We need the hidden ceiling bracket for a bar-shaped pendant light, 10,000 a year. Datum: the ceiling face at the bar's centre, x along the bar.

- Two 4 mm ceiling screws, at about x = ±159; allow ±3 mm for the fitter's error.
- Two M4 studs screw in at x = ±130, locked by nuts below. They end 1 mm short of the ceiling.
- An M4 earth screw enters from below at x = 100.
- Supply cable: a grommet for a 12 mm hole at x = -40.
- Two snap links clip on near x = ±115, beside the centre line. Their wire is 1.6 mm, their opening 4 mm wide.

A cord turns beneath the middle, so nothing there may hang lower than 5 mm. The housing is 58 mm wide and 578 mm long inside.

Each stud carries 35 N without yielding. A tug on an outer cord can put 92 N on one stud; the light must stay up.

This is a flat part with many holes, so I make it in a progressive die from 1.5 mm galvanised DX51D, 340 × 25 mm. The middle steps down 3 mm, which gives room above it for link wire, grommet lip and thread collars. Its underside is then at 4.5 mm, inside the 5 mm limit.

Plain sheet would give M4 only two turns. Extruded collars 1.4 mm high make the thread 2.9 mm long, about four turns. The ceiling holes are 12 × 5 mm slots, which give a 4 mm screw 4 mm either way. The link holes leave 3 mm to the strap's edge, so a 4 mm link closes round it.

The foot is weakest at the slot, 20 mm wide: 35 × 33 / 7.5 = 154 MPa at most. At 92 N the same sum gives about 400 MPa, above the steel's yield, so the foot is likely to take a set. That case needs a pull test.

CAD program (FreeCAD, mm):

```python
"""Strap."""

from math import radians, tan

import FreeCAD as App
import Part
from FreeCAD import Vector

STUD_PITCH = 260
STUD_X = (-STUD_PITCH / 2, STUD_PITCH / 2)
M4 = 4
STRAP_L, STRAP_W, STRAP_T, STRAP_R = 340, 25, 1.5, 1.5
STRAP_SPAN, STRAP_STEP, STRAP_ANGLE = 282, 3, 30  # shallow, so that the middle cord can turn under it
SLOT_X, SLOT_L, SLOT_W = 159, 12, 5  # for the fitter's 4 mm ceiling screws
SUPPLY_X, SUPPLY_HOLE, BOND_X = -40, 12, 100
COLLAR_X, COLLAR_H = (*STUD_X, BOND_X), 1.4  # tapped M4
HOOK_X, HOOK_Y, HOOK_HOLE = (-115, 115), -7.5, 4  # for the snap links

knee = STRAP_SPAN / 2
foot = knee + STRAP_STEP / tan(radians(STRAP_ANGLE))
shift = STRAP_T / 2 * tan(radians(STRAP_ANGLE / 2))  # of the bends' corners, from mid-thickness to either face
depth = STRAP_STEP + STRAP_T
right = [
    (knee - shift, -STRAP_STEP),
    (foot - shift, 0),
    (STRAP_L / 2, 0),
    (STRAP_L / 2, -STRAP_T),
    (foot + shift, -STRAP_T),
    (knee + shift, -STRAP_STEP - STRAP_T),
]


def bends(shape, *heights):
    """The edges across the strap at these heights, without those of its ends."""
    found = []
    for edge in shape.Edges:
        c = edge.CenterOfMass
        if abs(c.y) < 0.01 and abs(c.x) < SLOT_X and any(abs(c.z - z) < 0.01 for z in heights):
            found.append(edge)
    return found


def hole(x, y, diameter):
    return Part.makeCylinder(diameter / 2, depth, Vector(x, y, -depth))


def slot(x):
    r = SLOT_W / 2
    a = SLOT_L / 2 - r
    outline = [
        Part.LineSegment(Vector(x - a, -r, 0), Vector(x + a, -r, 0)),
        Part.Arc(Vector(x + a, -r, 0), Vector(x + a + r, 0, 0), Vector(x + a, r, 0)),
        Part.LineSegment(Vector(x + a, r, 0), Vector(x - a, r, 0)),
        Part.Arc(Vector(x - a, r, 0), Vector(x - a - r, 0, 0), Vector(x - a, -r, 0)),
    ]
    wire = Part.Wire([curve.toShape() for curve in outline])
    return Part.Face(wire).extrude(Vector(0, 0, -depth))


profile = right + [(-x, z) for x, z in right[::-1]]
points = [Vector(x, -STRAP_W / 2, z) for x, z in profile]
strap = Part.Face(Part.makePolygon(points + points[:1])).extrude(Vector(0, STRAP_W, 0))
strap = strap.makeFillet(STRAP_R + STRAP_T, bends(strap, 0, -depth))
strap = strap.makeFillet(STRAP_R, bends(strap, -STRAP_STEP, -STRAP_T))

collars = [
    Part.makeCylinder((M4 + STRAP_T) / 2, COLLAR_H, Vector(x, 0, -STRAP_STEP)) for x in COLLAR_X
]

holes = [hole(x, 0, M4) for x in COLLAR_X]
holes.append(hole(SUPPLY_X, 0, SUPPLY_HOLE))
holes += [hole(x, HOOK_Y, HOOK_HOLE) for x in HOOK_X]
holes += [slot(-SLOT_X), slot(SLOT_X)]

result = strap.multiFuse(collars).cut(holes).removeSplitter()
Part.show(result)
```
